This piece joins the upper-arm tube of a robot arm to the cast neck of its shoulder joint. Datum: the shoulder inside the neck, on the neck's axis.

- Neck: bore 136 mm, 21 long, throat 116. Ten countersunk M5 screws, evenly spaced, come in radially at 10.5 mm. A 4 mm dowel stands 4 mm out of the shoulder at radius 63, midway between two of them.
- A cover band fills the outside from the casting to 22 mm; the casting is 149.5 in diameter, and the piece continues that line.
- Tube: 110 outside, 102 bore, end face at 43 mm. It must not be welded.
- A harness tie with a 3 mm snap peg, 3.2 long for a 1.6 mm wall, is fitted inside, in line with the dowel, before the tube goes on, and nothing may stand into the tube's bore.
- Bending 271 N·m in use, 450 at worst.
- The joint with the neck keeps out dust and splashes, and can be opened.
- 300 a year.

The piece is round throughout, so it is turned from 6061-T6 hollow bar, drilled in a jig and anodised.

The spigot is 135.92 mm in diameter and about 10 thick, which gives the M5 threads their length. The dowel only clocks it, in a 4.2 mm hole. The O-ring groove lies at 19 mm, just inside the neck's mouth, so the ring never crosses the screw holes. These run through to the inside behind the ring, so the screws are set in sealing threadlocker.

Outside, a cone with a 10 mm radius leads from 149.5 down to the tube's 110. A sleeve of 101.7 × 35 mm is bonded into the tube with 0.15 mm of adhesive all round. At 450 N·m the adhesive sees about 450,000 / (π × 50.85² × 34) = 1.6 MPa, and the 3.35 mm sleeve wall about 18 MPa.

The tie's hole is countersunk from outside, so the peg's head stays below the sleeve's surface.

The model, in build123d:

```python
"""Shoulder collar."""

import math
from collections import namedtuple
from types import SimpleNamespace
from build123d import *

SPIGOT_PLAY = 0.08
PIN_PLAY, PIN_ROOM = 0.2, 1  # round a dowel that only clocks, and past its tip
SLEEVE_PLAY = 0.3
LEAD = 0.5  # lead-in chamfer
PITCH = {2.5: 0.45, 3: 0.5, 4: 0.7, 5: 0.8, 6: 1, 8: 1.25, 10: 1.5, 16: 2}
Bearing = namedtuple("Bearing", "number bore d width grams flange", defaults=(0,))
B6810 = Bearing(6810, 50, 65, 7, 52)
B6807 = Bearing(6807, 35, 47, 7, 29)
B6704 = Bearing(6704, 20, 27, 4, 6)
UPPER_D, UPPER_WALL = 110, 4
SLEEVE, SLEEVE_WALL = 35, 3.5  # a collar's bonded length inside its tube
FLARE = 21
FLARE_COVE = 10
OUTPUT_READER_PLUG = (4.5, 10.25, 5)
Connector = namedtuple("Connector", "series length width height poles pitch hole amps")
XT60 = Connector("XT60", 26, 15.5, 8.1, 2, 7.2, 2.7, 30)
MR60 = Connector("MR60", 26, 20.5, 8.1, 3, 6, 2.7, 30)
SIGNAL_WIRE = 2
WIRE_HEIGHT = 4
TIE_PEG = 3
TIE_INSET = 8
Core = namedtuple("Core", "d colour pole")
STOP_A, STOP_B = Core(1.5, "white", -3), Core(1.5, "brown", 3)
LOGIC = Core(1, "blue", -1)
BUS = Core(SIGNAL_WIRE, "green", 0.5)
Loom = namedtuple("Loom", "name wire bend fan turn plug control")
HEAVY = Loom("Large", 3.6, 11, 13, 30, XT60, (STOP_A, LOGIC, BUS, STOP_B))
RunEnd = namedtuple("RunEnd", "loom x y turn")
GROOVE_DEPTH = 1.2
GROOVE_WIDTH = 2
BAND_WALL = 2
NECK_GAP = 1
PILOT = 2
SPRING_GAP = 1  # fitted height of the wave spring
RETAINER = 2.5
SHAFT_SEAL = 4
RING_WIDTH = 5
READER = 3.5
READER_GAP = 0.5
PLATE = 4
BOARD = 1.6
BOARD_PILLAR = 12
SIGNAL_ROW = (-14, -5.5, 12.5)


def joint_size(**sizes):
    """The sizes of the shoulder joint.

    This piece uses only d, band, spigot, rim, neck_screws, neck_screw and dowel, and what is worked out from them.
    The rest belongs to the drive inside the joint, whose levels count from the joint's own origin, not from this piece's.
    """
    j = SimpleNamespace(**sizes)
    j.r = j.d / 2
    j.neck_r, j.neck, j.throat_r = j.r - BAND_WALL, j.band - NECK_GAP, j.spigot / 2 - j.rim
    j.reach = j.mouth + j.band  # to the output flange's seat
    j.z_web = j.z_gear - j.web
    j.z_race = j.z_gear + j.spline_width + 2
    j.z_back = j.z_gear + j.gear_length
    j.z_front = j.z_back - PILOT + RETAINER
    j.z_seal = j.z_front - 2 - SHAFT_SEAL
    j.z_ring = j.z_back + j.front.width + 2
    j.z_stack = j.z_ring + 1 + j.end_turns
    j.z_end = j.z_stack + j.stack + j.end_turns + 1 + PILOT
    j.z_brake = j.z_end + j.end_plate
    j.z_rear = j.z_brake - 2 - SPRING_GAP - j.rear.width
    j.z_plate = j.z_brake + j.legs
    j.z_top = j.z_plate + PLATE
    j.z_tail = j.z_plate - READER - READER_GAP
    j.brake_width = j.z_tail - RING_WIDTH - 1 - j.z_brake
    j.z_board = j.z_top + BOARD_PILLAR
    j.z_tube = j.z_web + 2.5
    j.tube_length = j.z_top + READER + READER_GAP + RING_WIDTH + LEAD - j.z_tube
    j.z_guide = j.z_plate + j.guide.flange
    j.z_nose = j.z_seal - 1.5
    j.z_hub = j.z_nose - j.hub_screw[1] + 2 * j.hub_screw[0]
    j.tail_d, j.flats, j.tip_d = j.rear.bore - 0.5, j.rear.bore - 2, j.rear.bore - 2.5
    j.gear_pilot, j.retainer_d = j.spline_d + 3, j.front.d + 20
    j.pillar_r, j.board_r = (j.cartridge_d + j.stator_d) / 4, j.cartridge_d / 2
    j.drop_r = j.r - j.wall - j.branch_loom.wire / 2 - 2.2  # where the harness runs down beside the drive
    j.tube_bend = j.tube_bore / 2 + 3
    j.ties = [RunEnd(j.tube_loom, -j.tube_bend - 1.5, 0, HEAVY.turn if j.tube_loom is HEAVY else 0),
              RunEnd(j.branch_loom, min(j.drop_r - j.branch_loom.bend - 1.5, j.board_r - 4), j.drop_y, j.branch_loom.turn)]
    j.z_wires = j.z_board + BOARD + WIRE_HEIGHT
    j.rise_y = j.motor_y + 3 * j.phase_wire  # where the motor's wires rise past the flat of plate and driver
    j.notch = 2 * math.ceil(1.5 * j.phase_wire + 0.5)  # for the three side by side
    j.flat_y = math.floor(j.rise_y - 1.5 * j.phase_wire)
    j.signal_x = round(math.sqrt(j.board_r ** 2 - (SIGNAL_ROW[-1] + OUTPUT_READER_PLUG[1] / 2) ** 2) - 2)
    return j


LARGE = joint_size(
    name="Large", d=149.5,  # goes between the jaws of a 150 vise
    mouth=83, branch=83, blend=81, band=22,
    top=98, seam=61, cap_round=33, cap_screw_r=65, cap_recess=6.4, cap_screws={30: 18, 90: 35, 150: 45, 210: 45, 270: 35, 330: 18},
    wall=5, bulkhead=14, pocket=45, pocket_lean=25, spigot=136, rim=10, neck_screws=10, neck_screw=(5, 12), dowel=(4, 8),
    gear_size=32, ratio=121, gear_d=142, gear_lead=0, z_gear=-73, gear_length=46, gear_pcd=132, gear_screw=(5, 45), pitch_d=82,
    spline_d=110, spline_width=20, spline_pcd=100, spline_screw=(5, 20), web=10,
    hub_pcd=41, hub_screw=(4, 16), nose_d=30, nose_seal=4, seal_d=58, shaft_bore=25, front=B6810, rear=B6807, guide=B6704,
    cartridge_d=118, stator_d=102, stator_bore=66, rotor_bore=44, stack=25, end_turns=6, end_plate=5, retainer_screw=(3, 8),
    brake_d=88, brake_pcd=76, brake_screw=(3, 20), ring_d=52, legs=30, window=52, block=(66, 20),
    lead_r=45, phase_wire=2.5, motor_y=49, motor_plug=MR60, tube_d=22, tube_bore=18, drop_y=0, tube_loom=HEAVY, branch_loom=HEAVY,
    watts=800, motor_nm=3.2, brake_nm=3.4, preload=100, rated=178, average=281, peak=450, speed=120, amps=30,
    gear_grams=2940, stator_grams=1050, rotor_grams=330, brake_grams=670)
FLIP = Rot(180, 0, 0)
Holes = namedtuple("Holes", "places d depth kind blind sink pitch", defaults=("drill", False, 0, None))
Cove = namedtuple("Cove", "r z radius")  # a rounded inside corner of a half section


def circle_of(radius, count, z, start=0, turn=Location()):
    return [Rot(0, 0, start + 360 * k / count) * Pos(radius, 0, z) * turn for k in range(count)]


def radial(radius, count, z):
    return circle_of(radius, count, z, 180 / count, Rot(0, 90, 0))


def first_drill(holes):
    """Diameter and full depth of the drill that goes ahead of a tap or reamer."""
    if holes.kind == "tap":
        pitch = holes.pitch or PITCH[holes.d]
        return round(holes.d - pitch, 2), holes.depth + 3 * pitch
    return round(holes.d) - 0.15 if holes.kind == "ream" else holes.d, holes.depth


def drill(*patterns):
    """Cuts hole patterns into the part that is being built."""
    for holes in patterns:
        r, sink = holes.d / 2, holes.sink / 2
        wall = [(sink, 0.5), (sink, 0), (r, r - sink)] if sink else [(r, 0.5)]
        core, deep = first_drill(holes)
        floor = [(core / 2, -holes.depth), (core / 2, -deep), (0, -deep - 0.3 * core)] if holes.blind else [(0, -holes.depth)]
        cutter = turned(list(dict.fromkeys([(0, 0.5), *wall, (r, -holes.depth), *floor])))
        with Locations(*holes.places):
            add(cutter, mode=Mode.SUBTRACT)


def chamfered(corners):
    """A half section (r, z); a third number chamfers that corner."""
    points = []
    for k, (r, z, *size) in enumerate(corners):
        if not any(size):
            points.append((r, z))
            continue
        for other in (corners[k - 1], corners[(k + 1) % len(corners)]):
            share = size[0] / math.dist((r, z), other[:2])
            points.append((r + (other[0] - r) * share, z + (other[1] - z) * share))
    return points


def half_section(corners):
    sharp = [corner[:2] if isinstance(corner, Cove) else corner for corner in corners]
    face = Face(Wire.make_polygon([(r, 0, z) for r, z in chamfered(sharp)]))
    for cove in (corner for corner in corners if isinstance(corner, Cove)):
        face = face.fillet_2d(cove.radius, face.vertices().sort_by_distance((cove.r, 0, cove.z))[:1])
    return face


def turned(corners):
    return Solid.revolve(half_section(corners), 360, Axis.Z)


def ring_section(inner, outer, low, high):
    return [(inner, low), (outer, low), (outer, high), (inner, high)]


def lathe_part(corners, *patterns, groove=None):
    with BuildPart() as piece:
        revolve(half_section(corners), Axis.Z)
        if groove:
            revolve(half_section(groove), Axis.Z, mode=Mode.SUBTRACT)
        drill(*patterns)
    return piece.part


def dowel_place(j):
    return Pos(j.throat_r + j.rim / 2, 0, 0)


def groove_z(j):
    return j.neck - GROOVE_WIDTH


def spigot_groove(j, seat=0):
    z = seat + groove_z(j)
    return ring_section(j.spigot / 2 - GROOVE_DEPTH, j.spigot / 2, z - GROOVE_WIDTH / 2, z + GROOVE_WIDTH / 2)


def spigot_holes(j, seat=Location()):
    return [Holes([seat * p for p in radial(j.spigot / 2, j.neck_screws, j.neck / 2)], j.neck_screw[0], j.rim + 0.5, "tap", sink=j.neck_screw[0] + LEAD),
            Holes([seat * dowel_place(j) * FLIP], j.dowel[0] + PIN_PLAY, j.dowel[1] / 2 + PIN_ROOM, blind=True)]


def collar_section(j, tube_d, wall, shown, cove=0):
    """Spigot, the part that shows, and the sleeve that is bonded into the tube."""
    spigot, sleeve, z_tube = (j.spigot - SPIGOT_PLAY) / 2, tube_d / 2 - wall - SLEEVE_PLAY / 2, j.band + shown
    bore = tube_d / 2 - wall - SLEEVE_WALL
    outside = [(j.r, j.band + 1.5), Cove(tube_d / 2, z_tube - 0.6 * cove, cove), (tube_d / 2, z_tube)] if cove else [(j.r, z_tube, 1)]
    inside = [(bore, j.band + (8 if shown == FLARE else -2)), (j.throat_r, j.band - 2)]
    return [(j.throat_r, 0, LEAD), (spigot, 0, 0.8), (spigot, j.band), (j.r, j.band, 0.4), *outside,
            (sleeve, z_tube), (sleeve, z_tube + SLEEVE, 1), (bore, z_tube + SLEEVE, LEAD), *inside]


SHOULDER_COLLAR = collar_section(LARGE, UPPER_D, UPPER_WALL, FLARE, FLARE_COVE)


def sleeve_end(section):
    """Bore radius, outer radius and height of the end of a collar's sleeve."""
    top = max(corner[1] for corner in section)
    return *sorted(corner[0] for corner in section if corner[1] == top), top


def collar_holes(j, section):
    _, sleeve, top = sleeve_end(section)
    return [*spigot_holes(j), Holes([Pos(sleeve, 0, top - TIE_INSET) * Rot(0, 90, 0)], TIE_PEG, SLEEVE_WALL + 1, sink=TIE_PEG + 4)]


j = LARGE
section = SHOULDER_COLLAR

result = lathe_part(section, *collar_holes(j, section), groove=spigot_groove(j))
```
